A robot is dragged out of culverts by a rope on a hinged arm behind its sealed body. Two brackets hold the arm to the 6 mm rear wall, and the lower one would bend the wall. Stiffen it from inside.

- Datum: the wall's inner face, the floor's upper face and the body's centre line.
- The roof's underside is 188 mm above the floor.
- The bracket roots are 110 mm wide, centred, at heights of 98 and 185 mm.
- With 4 kN in the rope, 10° above level, the lower bracket pulls rearward with 3.8 kN.
- The weld seam where floor and wall meet must stay unbroken.
- The lid's opening starts 89 mm from the wall and must stay free.
- Two to a robot, 120 a year.

Taken as a beam from floor to roof, the wall behind the lower bracket sees 3.8 kN × 98 × 90 / 188 = about 178 N m. A strip as wide as the bracket, 110 × 6 mm, would reach 270 MPa, above the 235 MPa yield of S235.

Two upright ribs of 8 mm S235 plate, 50 mm deep, carry the same moment at about 27 MPa. They stand 32 mm either side of the centre line, so both lie directly behind the bracket's root. They run the full 188 mm, and floor and roof take the reaction instead of the wall.

At 50 mm deep they end 39 mm short of the lid's opening. An 8 mm corner cut at the foot lets the seam pass. The rib is a flat laser-cut piece with no bends or holes.

The part in build123d (millimetres):

```python
"""Rear rib, seen from the side: x runs rearward and y upward.

The wall's inner face is at x = 909 and the floor's upper face at y = 406.
The plate's thickness runs from z = 0 to 8; its place beside the centre line is set in assembly.
"""

from build123d import *

BODY_L = 915
BODY_Z = 402
ROOF_Z = 598
SKIN = 4
WALL_T = 6
FLOOR_Z = BODY_Z + SKIN
REAR_RIB_W = 50
REAR_RIB_T = 8


def outline(*points, plane=Plane.XY):
    """A closed outline through points (x, y) or (x, y, corner radius)."""
    area = sum(a[0] * b[1] - a[1] * b[0] for a, b in zip(points, points[1:] + points[:1]))
    with BuildSketch(plane) as sketch:
        Polygon(*[p[:2] for p in points[::1 if area > 0 else -1]], align=None)
        for x, y, radius in (p for p in points if len(p) == 3):
            fillet(sketch.vertices().sort_by_distance((x, y, 0))[0], radius)
    return sketch.sketch


wall, top = BODY_L - WALL_T, ROOF_Z - SKIN
with BuildPart() as part:
    extrude(outline((wall, FLOOR_Z + 8), (wall - 8, FLOOR_Z), (wall - REAR_RIB_W, FLOOR_Z), (wall - REAR_RIB_W, top), (wall, top)), REAR_RIB_T)

result = part.part
```
